In a motorised pipette a small crosshead links the actuator's shaft to the dosing piston and, low in its stroke, pushes the tip ejector. 3,000 a year.

Datum: the common axis of shaft and piston, and the plane of the underside of the piston's head.

- Above: an M3 steel shaft with a lock nut 1.5 mm thick. The actuator's nose comes down to 14.5 above the plane.
- Below: the piston. Its head, 4.5 mm in diameter and 1.5 thick, stands up from the plane and must float 0.3 mm sideways. A steel fork under the plane lifts it; its M2 threads are 4 to either side and 4.5 ahead of the axis.
- The ejector's finger meets the plane 7.8 to 9.8 ahead.

It slides 35 mm between a plastic floor 10.5 behind the axis and a cover 12 ahead, past pillars 22 apart. Push: 40 N, peak 60. No grease near the samples.

It slides dry on plastic and carries a thread, so I choose acetal, moulded, with the M3 thread tapped afterwards.

A plate 3 mm thick and 13 wide spans the housing from floor to cover with 0.2 mm of play at each, which guides it. The width clears the pillars. A round boss rises from it to 12 mm above the plane. With the lock nut that makes 13.5, so 1 mm stays free under the nose. The boss gives the shaft 6.5 mm of thread.

The piston's head lies in a pocket 5.1 mm wide and 1.6 deep, which gives the 0.3 mm of float and 0.1 of end play. Thus shaft misalignment does not load the piston. Two 2.4 mm holes take the fork's screws from above.

The finger pushes off-centre. At the screw holes, the weakest section, 60 N at 4.3 mm gives 258 / 12.3 = 21 MPa, about a third of acetal's yield.

The model, in CadQuery:

```python
"""Single yoke. It pushes the ejector, and slides between floor and cover.

+y is up and +z ahead, towards the cover. The underside of the piston's head lies at y = 130, the common axis at x = 0, z = 12.5."""

import math
import cadquery as cq

PITCH = {2: 0.4, 2.5: 0.45, 3: 0.5, 4: 0.7, 5: 0.8, 6: 1, 8: 1.25}
CLEAR = {2: 2.4, 3: 3.4, 4: 4.5, 5: 5.5}
WALL = 2
DRAFT = 0.6
PLAY = 0.2
PLUNGER_TRAVEL = 35
MOUNT_Y = (31, 56)
MOUNT_SPACING = 34
PIPETTE_T = 2 * MOUNT_Y[0] - MOUNT_SPACING
JACKET_T = 1.5
AXIS_Z = PIPETTE_T / 2 - JACKET_T
RIM_Z = PIPETTE_T - JACKET_T - WALL
INSIDE_Z = (WALL + PLAY, RIM_Z - PLAY)  # of what fills the body from floor to cover
FLANGE_LEVEL = (88, 91)
SEAL_T = 2
PISTON_D = 4.5
PISTON_HEAD = 1.5
FLOAT = 0.3
END_PLAY = 0.1
KEEPER_Y = FLANGE_LEVEL[1] + SEAL_T + PLUNGER_TRAVEL
KEEPER_T = 2
KEEPER_SCREW = (4, 17)
YOKE_Y = KEEPER_Y + KEEPER_T
YOKE_HALF = 6.5
YOKE_T = 3
YOKE_TOP = 142


def lean(height):
    return height * math.tan(math.radians(DRAFT))


def boss(d, start, length):
    """A moulded pin, d at its root."""
    cone = cq.Solid.makeCone(d / 2, d / 2 - lean(length), length, cq.Vector(*start), cq.Vector(0, 1, 0))
    return cq.Workplane(obj=cone)


def tapped_hole(m, top, thread):
    """A blind hole down the common axis, with its thread and drill point."""
    drill = m - PITCH[m]
    bottom = top - thread - 3 * PITCH[m]
    return (
        cq.Workplane("XY", origin=(0, 0, AXIS_Z))
        .polyline([
            (0, top),
            (m / 2, top),
            (m / 2, top - thread),
            (drill / 2, top - thread),
            (drill / 2, bottom),
            (0, bottom - 0.3 * drill),
        ])
        .close()
        .revolve(360, (0, 0), (0, 1))
    )


yoke_thread = tapped_hole(3, YOKE_TOP, 6.5)
piston_pocket = (
    cq.Workplane("ZX", origin=(0, YOKE_Y, AXIS_Z))
    .circle(PISTON_D / 2 + FLOAT)
    .extrude(PISTON_HEAD + END_PLAY)
)
keeper_holes = (
    cq.Workplane("ZX", origin=(0, YOKE_Y, 0))
    .pushPoints([(KEEPER_SCREW[1], x) for x in (-KEEPER_SCREW[0], KEEPER_SCREW[0])])
    .circle(CLEAR[2] / 2)
    .extrude(YOKE_T)
)

crosshead = (
    cq.Workplane("XY", origin=(-YOKE_HALF, YOKE_Y, INSIDE_Z[0]))
    .box(2 * YOKE_HALF, YOKE_T, INSIDE_Z[1] - INSIDE_Z[0], centered=False)
    .union(boss(6.6, (0, YOKE_Y + YOKE_T, AXIS_Z), YOKE_TOP - YOKE_Y - YOKE_T))
    .cut(yoke_thread)
    .cut(piston_pocket)
    .cut(keeper_holes)
)

result = crosshead
```
